Two level links, one in front and one behind, rock about a common axis under a walking robot's centre servo. This block holds their pivots.

Requirements, measured from that axis at the robot's middle plane (y along the axis, z up):
- Above is a flat frame with its underside at z = 13.5 mm, holding four M2 nuts at x = ±8, y = ±8. Their screws have a nylon locking patch, come from below and must stay within reach of a key.
- The links' inner faces run at y = ±21, and the links rock ±20°.
- Each link turns on a 7.9 mm bush that stands against the block and is clamped along the axis by an M3 screw from outside. The bush needs a flat seat at y = ±20.8.
- Load: 6 N along x at each pivot.
- The screws must not work loose as the links rock.
- One a year, for dry indoor use.

Both pivots hang from one flat joint, so the block is a bridge: a 5.4 mm deck with a 5.5 mm cheek at each end. It is printed in ABS on its deck with the cheeks up, which needs no support in the 30.6 mm gap between them.

That gap is open downward, so a key reaches the four deck screws. It also gives access to the M3 nuts. Each sits in a hexagonal pocket 2.4 mm deep in a cheek's inner face, where it cannot turn. The nuts are 4 mm locking nuts, so their nylon ends stand 1.6 mm into the gap.

The cheeks' outer faces are 41.6 mm apart, which seats the bushes and leaves 0.2 mm between block and link on each side. Below the axis the cheeks taper, with 4.4 mm of plastic left under the 3.2 mm screw hole.

The part in FreeCAD (millimetres):

```python
"""Pivot block. Origin on the links' common axis, at the robot's middle plane."""

import math

import FreeCAD as App
import Part
from FreeCAD import Vector

MID_Z = 115  # height over the floor, midway between the servo's axis and the links' axis
ROD_Z = 27.5  # from there up to the servo's axis and down to the links' axis
UPPER_Z, LOWER_Z = MID_Z + ROD_Z, MID_Z - ROD_Z
M2_CLEAR, M3_CLEAR = 2.2, 3.2
M3_NUT_AF, M3_NUT_H = 5.5, 2.4
NUT_PLAY = 0.25  # across the flats of a printed pocket
SERVO_TAIL = 38.5
HORN_FACE = 21
LINK_Y = HORN_FACE  # inner faces of the links
END_PLAY = 0.2
EDGE_BREAK = 0.3
FRAME_W = 25
FOOT_T = 3
FOOT_HOLE = 8
FOOT_Z = UPPER_Z - SERVO_TAIL
BLOCK_TOP = FOOT_Z - FOOT_T - LOWER_Z
BLOCK_HALF, BLOCK_BEVEL = LINK_Y - END_PLAY, 2
BLOCK_DECK_T, BLOCK_CHEEK_T, BLOCK_EYE_R = 5.4, 5.5, 6
SIDES = (1, -1)


def hexagon(across_flats, z):
    radius = across_flats / 2 / math.cos(math.radians(30))
    angles = [math.radians(60 * i) for i in range(6)]
    points = [Vector(radius * math.cos(a), radius * math.sin(a), z) for a in angles]
    return Part.makePolygon(points + points[:1])


def nut_pocket(across_flats, depth):
    """The room for a nut, from its mouth at z = 0 downward, with a lead-in."""
    mouth = hexagon(across_flats + NUT_PLAY + 2 * EDGE_BREAK, 0)
    seat = hexagon(across_flats + NUT_PLAY, -EDGE_BREAK)
    lead_in = Part.makeLoft([mouth, seat], True)
    return lead_in.fuse(Part.Face(seat).extrude(Vector(0, 0, EDGE_BREAK - depth)))


under, pocket = BLOCK_TOP - BLOCK_DECK_T, nut_pocket(M3_NUT_AF, M3_NUT_H)

half = [(FRAME_W / 2, BLOCK_TOP), (FRAME_W / 2, 3), (BLOCK_EYE_R, -BLOCK_EYE_R)]
corners = half + [(-x, z) for x, z in reversed(half)]
points = [Vector(x, -BLOCK_HALF, z) for x, z in corners]
block = Part.Face(Part.makePolygon(points + points[:1])).extrude(Vector(0, 2 * BLOCK_HALF, 0))

eye_edges = [
    e for e in block.Edges
    if e.CenterOfMass.z < -BLOCK_EYE_R + 0.01 and abs(e.CenterOfMass.y) < 0.01
]
block = block.makeFillet(3, eye_edges)
top_edges = [
    e for e in block.Edges
    if e.CenterOfMass.z > BLOCK_TOP - 0.01 and abs(e.CenterOfMass.y) > BLOCK_HALF - 0.01
]
block = block.makeChamfer(BLOCK_BEVEL, top_edges)

inner = BLOCK_HALF - BLOCK_CHEEK_T
cuts = [
    Part.makeCylinder(M3_CLEAR / 2, 2 * BLOCK_HALF + 2, Vector(0, -BLOCK_HALF - 1, 0), Vector(0, 1, 0)),
    Part.makeBox(FRAME_W + 2, 2 * inner, 2 * BLOCK_TOP, Vector(-FRAME_W / 2 - 1, -inner, under - 2 * BLOCK_TOP)),
]
for s in SIDES:
    turn = App.Rotation(Vector(0, 0, 1), Vector(-s, 0, 0), Vector(0, -s, 0), "ZXY")
    cuts.append(pocket.transformed(App.Placement(Vector(0, s * inner, 0), turn).toMatrix()))
for x in (-FOOT_HOLE, FOOT_HOLE):
    for y in (-FOOT_HOLE, FOOT_HOLE):
        cuts.append(Part.makeCylinder(M2_CLEAR / 2, BLOCK_DECK_T + 2, Vector(x, y, under - 1)))
for tool in cuts:
    block = block.cut(tool)

result = block
Part.show(result)
```
